This is the outer arm of a welding robot, 400 a year. Distances run forward from its rear mounting face and sideways from its middle plane.

- Rear: sleeve, 136 across, recess 104 × 5 deep; six M6 on a 120 circle, first one sideways; 5 mm dowel 60 above the axis.
- Wrist axis: crosswise at 398. The wrist is 62 wide out to radius 48, then 90 wide, sweeping radius 103.
- Left: wrist reducer, 56 pilot, eight M3 on a 64 circle, face at 39. Right: bearing 65 × 7, inner face at 36.
- Two motors, 40 square and 91 long, lie crosswise: right at 134, left at 212. Their sockets stand 10 out from one side: on top of the right one, under the left one. Their plates sit at 41, with M4 screws at ±32 × ±15.
- Pulleys stand 46 to 62 out. Their belts run 54 to 60 out and need access.
- A 7 mm wire bundle enters along the axis and is clipped inside.
- A zeroing gauge's 5 mm pin goes in 7 deep from above, at 398 and 40 to the right.
- Bending at the rear: 60 N m. At most 160 wide. Dust, spatter.

Everything here hangs on the wrist axis, so its two seats must be in line. The 56 mm reducer bore is smaller than the 61 mm shoulder behind the bearing, so both are bored from the right in one clamping.

The body is a box of A356, sand cast on its side and parted on the middle plane, with walls of about 7 mm, but only 4.5 mm where the fork's cheeks are scooped. Cores form the motor room and the fork. The fork's cheeks stand 65 mm apart, which leaves the wrist 1.5 mm a side. Further out they are scooped to 93 mm, up to radius 114, so the wider nose swings through.

Each motor plate gets a milled ledge. Both sides end in flat rims 54 mm from the middle, with seven M4 threads each for a cover, so the belts can be reached.

The rear flange is 12 mm thick. In front of it the neck starts at 104 mm across, which leaves the M6 screws' 10 mm heads 3 mm clear.

The part in CadQuery (millimetres):

```python
"""Forearm. x runs forward along its axis, y to the left and z up.
The rear mounting face is at x = 252, and the wrist axis at x = 650."""

import cadquery as cq
import math


# A flat face is (the way it looks, its coordinate). Places on it are (x, y), (x, z) or (y, z).

def place(on, u=0, v=0):
    """A place on the face, with z pointing out of it."""
    way, at = on
    sign = 1 if way[0] == "+" else -1
    if way[1] == "X":
        return cq.Plane((at, u, v), (0, 1, 0), (sign, 0, 0))
    if way[1] == "Y":
        return cq.Plane((u, at, v), (1, 0, 0), (0, sign, 0))
    return cq.Plane((u, v, at), (1, 0, 0), (0, 0, sign))


def ring(d, count, start=0.0, centre=(0, 0)):
    """Places evenly spaced on a circle."""
    turns = [math.radians(start + 360 * k / count) for k in range(count)]
    return [(centre[0] + d / 2 * math.cos(a), centre[1] + d / 2 * math.sin(a)) for a in turns]


def grid(us, vs):
    return [(u, v) for u in us for v in vs]


def oblong(u0, u1, v0, v1, r):
    return [(u0 + r, v0 + r, r), (u1 - r, v0 + r, r), (u1 - r, v1 - r, r), (u0 + r, v1 - r, r)]


def about(centre, width, height, r):
    return oblong(centre[0] - width / 2, centre[0] + width / 2, centre[1] - height / 2, centre[1] + height / 2, r)


def inset(outline, by):
    return [(u, v, r - by) for u, v, r in outline]


def both_sides(half):
    """The whole of an outline that is symmetric about v = 0, from its lower half."""
    return half + [(u, -v, r) for u, v, r in reversed(half) if v]


FOREARM = 650
J5 = (FOREARM, 0)
DRAFT = math.tan(math.radians(1.2))
STOCK = 3
LEAD_IN = 0.6
FOREARM_DOWEL = (5, 16)
ZERO_PIN = (5, 7)
PITCH = {3: 0.5, 4: 0.7, 5: 0.8, 6: 1, 8: 1.25, 10: 1.5, 12: 1.75, 16: 2, 20: 1.5}
CLEAR = {3: 3.4, 4: 4.5, 5: 5.5, 6: 6.6, 8: 9, 10: 11, 12: 13.5, 16: 18}
BELT_PITCH = 3
J5_BELT = (24, 24, 148)
J6_BELT = (24, 24, 200)
PLAY = 0.06
PRESS = 0.02
SLEEVE_R = 68
SLEEVE_TO = 252
SLEEVE_PILOT = 104
SLEEVE_HOLES = ring(120, 6)
SLEEVE_DOWEL = (0, 60)
FOREARM_FLANGE, NECK_R = 12, 52
FOREARM_SIDE = both_sides([(266, -34, 8), (300, -103, -60), (348, -8, 40), (*J5, 47.5)])
FOREARM_RIM = 54
FORK_GAP = 32.5
SCOOP_GAP = 46.5
SCOOP_R = 114
FOREARM_SCREWS = [(FOREARM + 41.5, 0)] + [(x, s * z) for x, z in ((305, 35), (414, 39.5), (566, 39.5)) for s in (-1, 1)]
LEDGE = 41
MOTOR_PLATE = (82, 44)
MOTOR_PLATE_SLOTS = grid((-32, 32), (-15, 15))
FOREARM_CLIP = (("+Y", -5), (327, 0))
WRIST_R = 45
WRIST_HALF = 31
J5_SEAT, J5_CASE, J5_HOLES = 39, (72, 6, 56, 12), ring(64, 8, 22.5)
SUPPORT_BEARING = (50, 65, 7)
SUPPORT_AT = 36


def belt_span(teeth):
    """The distance between the pulleys at which a belt is taut."""
    driven, driver, belt = (count * BELT_PITCH for count in teeth)
    free = (belt - (driven + driver) / 2) / 4
    return free + math.sqrt(free ** 2 - ((driven - driver) / math.tau) ** 2 / 2)


def shifted(points, by):
    return [(u + by[0], v + by[1]) for u, v in points]


J5_MOTOR_AT = (FOREARM - belt_span(J5_BELT), 0)
J6_MOTOR_AT = (FOREARM - belt_span(J6_BELT), 0)
ALL_OVER = oblong(-900, 900, -900, 900, 40)


def tangents(outline):
    """For each circle of an outline: where its arc begins, its middle, and where it ends."""
    normals = [math.atan2(b[1] - a[1], b[0] - a[0]) - math.acos((a[2] - b[2]) / math.dist(a[:2], b[:2]))
               for a, b in zip(outline, outline[1:] + outline[:1])]
    arcs = []
    for k, (u, v, r) in enumerate(outline):
        start = normals[k - 1]
        sweep = (normals[k] - start) % math.tau if r > 0 else -((start - normals[k]) % math.tau)
        arcs.append([(u + r * math.cos(start + sweep * t), v + r * math.sin(start + sweep * t)) for t in (0, 0.5, 1)])
    return arcs


def sketch(outline, on):
    way, at = on
    name, origin = {"X": ("YZ", (at, 0, 0)), "Y": ("XZ", (0, at, 0)), "Z": ("XY", (0, 0, at))}[way[1]]
    arcs = tangents(outline)
    flat = cq.Workplane(name, origin=origin).moveTo(*arcs[0][0])
    for arc, following in zip(arcs, arcs[1:] + arcs[:1]):
        flat = flat.threePointArc(arc[1], arc[2]).lineTo(*following[0])
    return flat.close()


def section(points):
    """Half the section of a round piece: (radius, z) or (radius, z, corner radius)."""
    face = cq.Face.makeFromWires(cq.Wire.makePolygon([cq.Vector(p[0], 0, p[1]) for p in points], close=True))
    for r, z, corner in (p for p in points if len(p) == 3):
        nearest = min(face.Vertices(), key=lambda v: (v.Center() - cq.Vector(r, 0, z)).Length)
        face = face.fillet2D(corner, [nearest])
    return face


def turned(points, plane):
    solid = cq.Solid.revolve(section(points), 360, cq.Vector(0, 0, 0), cq.Vector(0, 0, 1))
    return solid.moved(cq.Location(plane))


def post(on, point, d, low, high):
    return cq.Workplane(place(on, *point)).workplane(offset=low).circle(d / 2).extrude(high - low)


def bosses(on, points, d, depth):
    """Screw bosses with round ends, behind a rim."""
    profile = [(0, 2 * STOCK), (d / 2, 2 * STOCK), (d / 2, -depth, d / 3), (0, -depth)]
    return cq.Compound.makeCompound([turned(profile, place(on, *p)) for p in points])


def lofted(rows, first=0, last=0):
    """A body through rows (y, outline), with the edges of its ends rounded."""
    body = cq.Workplane(obj=cq.Solid.makeLoft([sketch(outline, ("+Y", at)).val() for at, outline in rows], True))
    if first:
        body = body.faces("<Y").edges().fillet(first)
    if last:
        body = body.faces(">Y").edges().fillet(last)
    return body


def drafted(outline, low, high, first=0, last=0):
    """A cast body that narrows away from the parting at 0."""
    return lofted([(at, inset(outline, abs(at) * DRAFT)) for at in (low, 0, high)], first, last)


def cored(outline, low, high, first=0, last=0):
    return lofted([(low, outline), (high, outline)], first, last)


def facing(on, outline, rise=4):
    """A machined flat: what stands within the outline, up to rise above the face, is cut away."""
    return sketch(outline, on).extrude(rise if on[0] in ("+X", "-Y", "+Z") else -rise)


def seat(on, d, rise, centre=(0, 0), fit=False, island=0):
    """A round seat with its floor on the face. A fit has a lead-in at its mouth; an island stays as a spigot."""
    r = d / 2
    mouth = [(r, rise - LEAD_IN), (r + LEAD_IN, rise)] if fit else [(r, rise)]
    return turned([(island / 2, 0), (r, 0), *mouth, (island / 2, rise)], place(on, *centre))


def hole_depth(d, depth, kind):
    """How deep the drill's full diameter goes."""
    return depth + {"tapped": 3 * PITCH.get(d, 0), "reamed": 1}.get(kind, 0)


def drill_size(d, kind):
    return {"tapped": round(d - PITCH.get(d, 0) + 0.01, 1), "drilled": d}.get(kind, round(d - 0.2, 1))


def holes(on, points, d, depth, kind="tapped"):
    """Holes that go in from the face: drilled, tapped, reamed on the mill, or jig reamed to the bottom."""
    r, core, deep = d / 2, drill_size(d, kind) / 2, hole_depth(d, depth, kind)
    below = [(core, -depth), (core, -deep)] if core < r and deep > depth else []
    tip = -deep - core * math.tan(math.radians(31 if kind == "jig reamed" else 20))
    profile = [(0, 0), (r, 0), (r, -depth), *below, (0, tip)]
    return cq.Compound.makeCompound([turned(profile, place(on, *p)) for p in points])


FOREARM_CUTS = {
    "near rim": facing(("-Y", -FOREARM_RIM), oblong(280, 800, -99, 99, 32)),
    "far rim": facing(("+Y", FOREARM_RIM), oblong(280, 800, -99, 99, 32)),
    "near cover holes": holes(("-Y", -FOREARM_RIM), FOREARM_SCREWS, 4, 9),
    "far cover holes": holes(("+Y", FOREARM_RIM), FOREARM_SCREWS, 4, 9),
    "J6 plate seat": facing(("-Y", -LEDGE), about(J6_MOTOR_AT, MOTOR_PLATE[0] + 10, MOTOR_PLATE[1] + 4, 6.5)),
    "J5 plate seat": facing(("+Y", LEDGE), about(J5_MOTOR_AT, MOTOR_PLATE[0] + 10, MOTOR_PLATE[1] + 4, 6.5)),
    "J6 plate holes": holes(("-Y", -LEDGE), shifted(MOTOR_PLATE_SLOTS, J6_MOTOR_AT), 4, 9),
    "J5 plate holes": holes(("+Y", LEDGE), shifted(MOTOR_PLATE_SLOTS, J5_MOTOR_AT), 4, 9),
    "clip seat": seat(FOREARM_CLIP[0], 18, 3, FOREARM_CLIP[1]),
    "clip hole": holes(FOREARM_CLIP[0], [FOREARM_CLIP[1]], 4, 10),
    "reducer face": seat(("+Y", J5_SEAT), J5_CASE[0] + 2, FOREARM_RIM - J5_SEAT, J5),
    "reducer seat": seat(("+Y", J5_SEAT - 8), J5_CASE[2], 8, J5, fit=True),
    "reducer holes": holes(("+Y", J5_SEAT), shifted(J5_HOLES, J5), 3, 8),
    "bearing seat": seat(("-Y", -SUPPORT_AT), SUPPORT_BEARING[1] - PRESS, 15, J5, fit=True),
    "bearing shoulder": seat(("-Y", -WRIST_HALF), SUPPORT_BEARING[1] - 4, SUPPORT_AT - WRIST_HALF, J5),
    "spigot face": facing(("-X", SLEEVE_TO - 3), ALL_OVER),
    "flange face": seat(("-X", SLEEVE_TO), 2 * SLEEVE_R + 6, 3, island=SLEEVE_PILOT - PLAY),
    "flange holes": holes(("-X", SLEEVE_TO), SLEEVE_HOLES, CLEAR[6], FOREARM_FLANGE + 3, "drilled"),
    "dowel hole": holes(("-X", SLEEVE_TO), [SLEEVE_DOWEL], FOREARM_DOWEL[0], FOREARM_DOWEL[1] / 2 + 0.5, "reamed"),
    "J5 zero": holes(("+Z", WRIST_R + 0.5), [(FOREARM, -40)], *ZERO_PIN, "jig reamed"),
    "flange back": seat(("+X", SLEEVE_TO + FOREARM_FLANGE), 2 * SLEEVE_R + 6, 4, island=2 * NECK_R),
}


def forearm_skin():
    front, side, along = SLEEVE_TO + FOREARM_FLANGE + 2, FOREARM_RIM + STOCK, place(("+X", 0))
    return (
        drafted(FOREARM_SIDE, -side, side, 4, 4)
        .intersect(turned([(0, 0), (NECK_R - 1, 0), (NECK_R - 1, front + 9, 10), (78, front + 42, 30), (78, 800), (0, 800)], along))
        .union(turned([(0, SLEEVE_TO - 2 * STOCK), (SLEEVE_R, SLEEVE_TO - 2 * STOCK), (SLEEVE_R, front - 0.5, 4), (0, front + 8)], along))
    )


def forearm_room():
    across, wall, out = place(("+Y", 0), *J5), LEDGE - 7, FOREARM_RIM + STOCK + 2
    pocket = both_sides([(325, -27, 10), (348, -8, 32), (560, -8, 32), (*J5, 36)])
    half = [(0, FORK_GAP), (WRIST_R - 0.5, FORK_GAP), (WRIST_R + 0.5, SCOOP_GAP), (SCOOP_R, SCOOP_GAP, 4)]
    return (
        cored(pocket, LEDGE + STOCK, out)
        .union(cored(pocket, -out, -LEDGE - STOCK))
        .union(cored(both_sides([(322, -28, 8), (350, -8, 33), (526, -33, 8)]), -wall, wall, 3, 3))
        .union(cored(oblong(317, J5_MOTOR_AT[0] - 51, -35, 35, 9), 0, out))
        .union(cored(oblong(J6_MOTOR_AT[0] + 51, 526, -35, 35, 9), -out, 0))
        .union(cored(about((J5_MOTOR_AT[0], -4), 48, 56, 5), 0, out))
        .union(cored(about((J6_MOTOR_AT[0], 4), 48, 56, 5), -out, 0))
        .cut(turned([(0, -SCOOP_GAP - 4.5), (SCOOP_R + 6, -SCOOP_GAP - 4.5, 5), (SCOOP_R + 6, SCOOP_GAP + 4.5, 5), (0, SCOOP_GAP + 4.5)], across))
        .cut(bosses(("-Y", -FOREARM_RIM), FOREARM_SCREWS[3:], 12, 16))
        .cut(bosses(("+Y", FOREARM_RIM), FOREARM_SCREWS[3:], 12, 16))
        .union(turned([(0, 240), (44, 240), (42, 254), (34, 268), (34, 325), (0, 325)], place(("+X", 0))))
        .cut(post(*FOREARM_CLIP, 15, -33, 2))
        .union(turned(half + [(r, -y, *rest) for r, y, *rest in reversed(half)], across))  # the fork, in which the wrist swings
        .union(post(("+Y", 0), J5, J5_CASE[2] - 2 * STOCK, -out, out))
    )


forearm = forearm_skin().cut(forearm_room())
for tool in FOREARM_CUTS.values():
    forearm = forearm.cut(tool, clean=False)

result = forearm.clean()
```
